This is the backbone of a small walking toy that a child assembles by hand; 200,000 a year. Positions are from the deck's middle plane, directly above the drive shaft, x forward. On top it holds one LR6 cell (up to 14.5 × 50.5 mm) lengthwise, removable by finger, between two wire contacts with 4 mm round necks, which take 57 mm between end walls. On each side a gear case pushes on at x ±7.5, in the middle plane: its holes grip a 3.4 mm pin, start 23.9 mm from the centre line and are 6.9 mm deep. Below hangs a gearbox with 2.8 mm holes at x 13, y ±11.5, held by a clip with 10 mm wide arms at x 22, their outer faces 24.4 mm apart. A handle with 3.5 mm necks enters from the sides at x 0, 23.2 mm apart. At x −43.2 sits a slide switch, 5.7 × 10.6 mm, under a cover with 2 mm pins 15 mm apart. It comes with its leads soldered on, one of them also to the gearbox's motor. The contacts' 1.1 mm leads pass down through the deck, the red one at x −36.2, y 5 and the black one at x 34, y 11.5. The toy weighs 133 g.

So many neighbours meet here that one ABS moulding is cheaper than any bracketed assembly. The base is a 2 mm plate, and the cell trough stands on it, 14.8 mm wide inside.

Two lips, 12.8 mm apart, hold the cell. A rigid wall wouldn't let it past, so each lip stands on an 11 mm tongue freed by a slit at either side. A 16 × 13 mm hole in the floor lets a finger push the cell out. The end walls have slots with a 3.9 mm mouth over a 4.15 mm seat, so the contacts' necks click in.

The four side posts are 3.4 mm pins. Gussets run out from the trough and end at 23.9 mm, where they stop the cases. Each pin is full size only for its first 2.6 mm and thinner beyond, so the child feels it enter before it grips.

Underneath are two 2.6 mm pins for the gearbox and a well for the switch. The mould parts through the posts; two slides form the contacts' seats.

CAD program (CadQuery, mm):

```python
"""Deck."""

from math import copysign, radians, tan
import cadquery as cq

DRAFT = 1
PLAY = 0.2  # on the width of the switch's well and the handle's slots, and on each side of the soldered lead
LEAD_IN = 0.3
TIGHT, HOLE_PLAY, PILOT_PLAY = 0.1, 0.1, 0.05  # on the diameter
CRUSH_RIBS, CRUSH_LAND, CRUSH_LEAD = 3, 0.06, 0.4
POST_GRIP = 2.2
CASE_Y = 33.5
CASE_GAP = 5.4
PLATE_T = 2.5
POST = (7.5, 13.5)
PUSH_D = 3.4  # posts
SOCKET_H = 4.4
PLATE_IN = CASE_GAP / 2
PLATE_OUT = PLATE_IN + PLATE_T
BOX_HALF = 9
LUG_AT = (13, 11.5)
LUG_PIN_D = 2.6
CELL_D = 14.3
SWITCH_L = 10.6
SWITCH_W = 5.7
SWITCH_HOLES = 15
DECK_T = 2
DECK_TAIL, DECK_HALF = -49, 14.5
DECK_NOSE = [(-10, DECK_HALF), (14, 16), (30, 14.8), (43, 10.3), (52, 0)]
TROUGH_TAIL, TROUGH_NOSE, TROUGH_HALF, TROUGH_WALL, TROUGH_H, END_WALL_H = -33.5, 23.5, 7.4, 1.4, 10, 14
LIP_L, LIP_IN, LIP_H, LIP_T = 9, 6.4, 11.7, 1.2
TONGUE_L, TONGUE_SLIT, TONGUE_ROOT = 11, 1, 0.15  # each lip stands on a tongue of 9 N/mm; they hold an LR6 cell with 3 to 7 N
PUSH_OUT_X, PUSH_OUT_L, PUSH_OUT_W = -21, 16, 13  # a finger lifts the cell from below
POST_STOP, POST_END = CASE_Y - PLATE_OUT - SOCKET_H, 30.5
GUSSET_T = 1.5
SWITCH_X, WELL_DEEP = -43.2, 7.5
COVER_W = 11
COVER_PIN_D = 2
RED_HOLE, BLACK_HOLE, WIRE_HOLE_D, WIRE_D = (-36.2, 5), (34, 11.5), 2, 1.1
CLIP_X = 22
CLIP_W = 10
CLIP_IN = 10.4
CLIP_T = 1.8
CLIP_PLAY = 0.1
HANDLE_FOOT = 11.6
HANDLE_NECK_D = 3.5
CELL_UP = DECK_T / 2 + CELL_D / 2
NECK_SEAT_D, NECK_MOUTH = 4.15, 3.9  # the neck clicks in


def turned(points):
    """A round solid about Z, from its half profile in X and Z."""
    return cq.Workplane("XZ").polyline(points).close().revolve(360, (0, 0, 0), (0, 1, 0))


def taper(d, length, angle=DRAFT / 2):
    """A round boss or hole with draft: d across at Z = 0, and narrower toward Z = length."""
    return turned([(0, 0), (d / 2, 0), (d / 2 - abs(length) * tan(radians(angle)), length), (0, length)])


def seat(d, depth):
    """A push fit's hole for a pin of d, from Z = 0 to its mouth at Z = depth; its crush ribs slope away at the mouth."""
    crest, lead = (d - TIGHT) / 2, depth - copysign(CRUSH_LEAD, depth)
    tip = crest - CRUSH_LAND / 2
    hole = taper(d + HOLE_PLAY, depth, -DRAFT / 2)
    rib = cq.Workplane("XY").polyline([(tip, 0), (tip + 0.5, -0.5), (tip + 0.5, 0.5)]).close().extrude(depth)
    for i in range(CRUSH_RIBS):
        hole = hole.cut(rib.rotate((0, 0, 0), (0, 0, 1), i * 360 / CRUSH_RIBS))
    return hole.union(turned([(0, 0), (crest, 0), (crest, lead), (d / 2 + 0.15, depth), (0, depth)]))


def push_pin(d, grip, length):
    """A push fit's pin, down from its shoulder on Z = 0: full size where the ribs grip it, then a pilot that just clears them."""
    land, pilot = CRUSH_LEAD + grip, (d - TIGHT - PILOT_PLAY) / 2
    return turned([(0, 0), (0, -length), (pilot - LEAD_IN, -length), (pilot, LEAD_IN - length),
                   (pilot, -land - LEAD_IN), (d / 2, -land), (d / 2, 0)])


def mirrored_y(point):
    return [(point[0], -point[1]), point]


def post():
    """A post for a gear case, along +Y; the end of its gusset stops the case."""
    wall, stop = TROUGH_HALF + TROUGH_WALL, POST_STOP
    gusset = (
        cq.Workplane("XY")
        .moveTo(0, (wall - 0.6 + stop) / 2)
        .rect(GUSSET_T, stop - wall + 0.6)
        .extrude(TROUGH_H, taper=DRAFT / 2)
    )
    side = (
        cq.Workplane("YZ")
        .polyline([(0, 0), (stop, 0), (stop, 3), (wall, TROUGH_H - 0.5), (0, TROUGH_H - 0.5)])
        .close()
        .extrude(GUSSET_T, both=True)
    )
    rod = cq.Workplane("XZ", origin=(0, stop, 0)).circle(PUSH_D / 2).extrude(stop - BOX_HALF - 0.5)
    pin = push_pin(PUSH_D, POST_GRIP, POST_END - stop).rotate((0, 0, 0), (1, 0, 0), 90).translate((0, stop, 0))
    return gusset.intersect(side).union(rod).union(pin)


def lip_window():
    """The window under a lip of the trough, through which the mould forms it."""
    low_in, low_out = LIP_IN - 1.3, TROUGH_HALF + 0.23
    high_in, high_out = LIP_IN - 0.6, TROUGH_HALF + 0.11
    return (
        cq.Workplane("XY", origin=(0, 0, -DECK_T / 2))
        .moveTo(0, (low_in + low_out) / 2)
        .rect(LIP_L + 1.7, low_out - low_in)
        .workplane(offset=DECK_T + LIP_H - LIP_T)
        .moveTo(0, (high_in + high_out) / 2)
        .rect(LIP_L + 0.4, high_out - high_in)
        .loft()
    )


top, outer = DECK_T / 2, TROUGH_HALF + TROUGH_WALL
middle, length = (TROUGH_TAIL + TROUGH_NOSE) / 2, TROUGH_NOSE - TROUGH_TAIL
deck = (
    cq.Workplane("XY")
    .moveTo(*DECK_NOSE[0])
    .spline(DECK_NOSE[1:], tangents=[(1, 0), (0, -1)], includeCurrent=True)
    .lineTo(DECK_TAIL, 0)
    .lineTo(DECK_TAIL, DECK_HALF - 4.5)
    .tangentArcPoint((DECK_TAIL + 4.5, DECK_HALF), relative=False)
    .close()
    .extrude(top, both=True)
    .mirror("XZ", union=True)
)

# cell trough, for IEC LR6
deck = deck.union(
    cq.Workplane("XY", origin=(middle, 0, top))
    .rect(length + 2 * TROUGH_WALL, 2 * outer)
    .extrude(END_WALL_H, taper=DRAFT / 2)
)
flare = 2 * END_WALL_H * tan(radians(DRAFT / 2))  # the trough is wider at its mouth
deck = deck.cut(
    cq.Workplane("YX", origin=(middle, 0, top + END_WALL_H))
    .rect(2 * TROUGH_HALF + flare, length + flare)
    .extrude(END_WALL_H, taper=DRAFT / 2)
)

# the sides are lower than the ends; a slit on each side frees the lips' tongues
low, lip, tongue = top + TROUGH_H - 1, top + LIP_H, TONGUE_L / 2
slit = [(tongue + TONGUE_SLIT + 0.1, low), (tongue + TONGUE_SLIT, top), (tongue, top), (tongue - 0.15, lip)]
deck = deck.cut(
    cq.Workplane("XZ")
    .polyline([(TROUGH_TAIL + 3, low), *[(-x, z) for x, z in slit], *slit[::-1],
               (TROUGH_NOSE - 3, low), (TROUGH_NOSE - 1, top + END_WALL_H), (TROUGH_TAIL + 1, top + END_WALL_H)])
    .close()
    .extrude(outer, both=True)
)

# lips, and the tongues' thicker roots
deck = deck.union(
    cq.Workplane("YZ")
    .polyline([(LIP_IN, lip - LIP_T), (outer - 0.5, lip - LIP_T), (outer - 0.5, top), (outer + TONGUE_ROOT, top),
               (outer - TONGUE_ROOT, lip), (TROUGH_HALF, lip), (LIP_IN, lip - LIP_T + 0.4)])
    .close()
    .extrude(LIP_L / 2, both=True)
    .mirror("XZ", union=True)
)
for turn in (0, 180):
    deck = deck.cut(lip_window().rotate((0, 0, 0), (0, 0, 1), turn))

mouth = NECK_MOUTH / 2
for wall in (TROUGH_TAIL - TROUGH_WALL / 2, TROUGH_NOSE + TROUGH_WALL / 2):  # slots for the contacts' necks
    deck = deck.cut(
        cq.Workplane("YZ", origin=(wall, 0, 0))
        .moveTo(0, CELL_UP)
        .circle(NECK_SEAT_D / 2)
        .extrude(TROUGH_WALL, both=True)
        .polyline([(-mouth, CELL_UP), (mouth, CELL_UP), (mouth, CELL_UP + 2), (2.6, top + END_WALL_H),
                   (-2.6, top + END_WALL_H), (-mouth, CELL_UP + 2)])
        .close()
        .extrude(TROUGH_WALL, both=True)
    )

for x in (-POST[0], POST[1 - 1]) if POST[0] == POST[1] else (-POST[0], POST[0]):
    for turn in (0, 180):
        deck = deck.union(post().rotate((0, 0, 0), (0, 0, 1), turn).translate((x, 0, 0)))

# underneath: pins for the gearbox, well for the switch
deck = deck.union(
    cq.Workplane("XY", origin=(0, 0, -top)).pushPoints(mirrored_y(LUG_AT)).circle(LUG_PIN_D / 2).extrude(-2.8)
)
under = cq.Workplane("YX", origin=(SWITCH_X, 0, -top))
deck = deck.union(
    under.placeSketch(cq.Sketch().rect(SWITCH_L + 2.9, SWITCH_W + 2.9).vertices().fillet(1))
    .extrude(WELL_DEEP, taper=DRAFT / 2)
)
deck = deck.union(
    cq.Workplane("YX", origin=(SWITCH_X, 0, -top))
    .slot2D(SWITCH_HOLES + 4.8, 4.8)
    .extrude(WELL_DEEP, taper=DRAFT / 2)
)
flare = 2 * (WELL_DEEP + DECK_T) * tan(radians(DRAFT / 2))
deck = deck.cut(
    cq.Workplane("XY", origin=(SWITCH_X, 0, -top - WELL_DEEP))
    .rect(SWITCH_W + PLAY + flare, SWITCH_L + PLAY + flare)
    .extrude(WELL_DEEP + DECK_T, taper=DRAFT / 2)
)
deck = deck.cut(  # lets the soldered lead in from the tail
    cq.Workplane("XY", origin=(SWITCH_X - COVER_W / 2, 0, -top - WELL_DEEP))
    .rect(COVER_W + flare, WIRE_D + 2 * PLAY + flare)
    .extrude(WELL_DEEP + DECK_T, taper=DRAFT / 2)
)
deck = deck.cut(  # way out for the wires
    cq.Workplane("XY", origin=(SWITCH_X + SWITCH_W / 2, 1.5, -top - WELL_DEEP)).box(5, 6, 9)
)
for y in (-SWITCH_HOLES / 2, SWITCH_HOLES / 2):
    deck = deck.cut(seat(COVER_PIN_D, DECK_T).translate((SWITCH_X, y, -top)))
    deck = deck.cut(taper(COVER_PIN_D + HOLE_PLAY, -WELL_DEEP, -DRAFT / 2).translate((SWITCH_X, y, -top)))

deck = deck.cut(
    cq.Workplane("XY")
    .pushPoints([RED_HOLE, BLACK_HOLE])
    .circle(WIRE_HOLE_D / 2)
    .pushPoints([(PUSH_OUT_X, 0)])
    .slot2D(PUSH_OUT_L, PUSH_OUT_W)
    .pushPoints(mirrored_y((CLIP_X, (outer + CLIP_IN + CLIP_T + CLIP_PLAY) / 2)))
    .rect(CLIP_W + 0.4, CLIP_IN + CLIP_T + CLIP_PLAY - outer)
    .pushPoints(mirrored_y((0, HANDLE_FOOT + 3)))
    .slot2D(6 + HANDLE_NECK_D + PLAY, HANDLE_NECK_D + PLAY, 90)
    .extrude(top, both=True)
)
deck = deck.cut(  # the black lead is pressed in from the edge
    cq.Workplane("XY")
    .moveTo(BLACK_HOLE[0], BLACK_HOLE[1] + DECK_HALF / 2)
    .rect(WIRE_D, DECK_HALF)
    .extrude(top, both=True)
)

result = deck
```
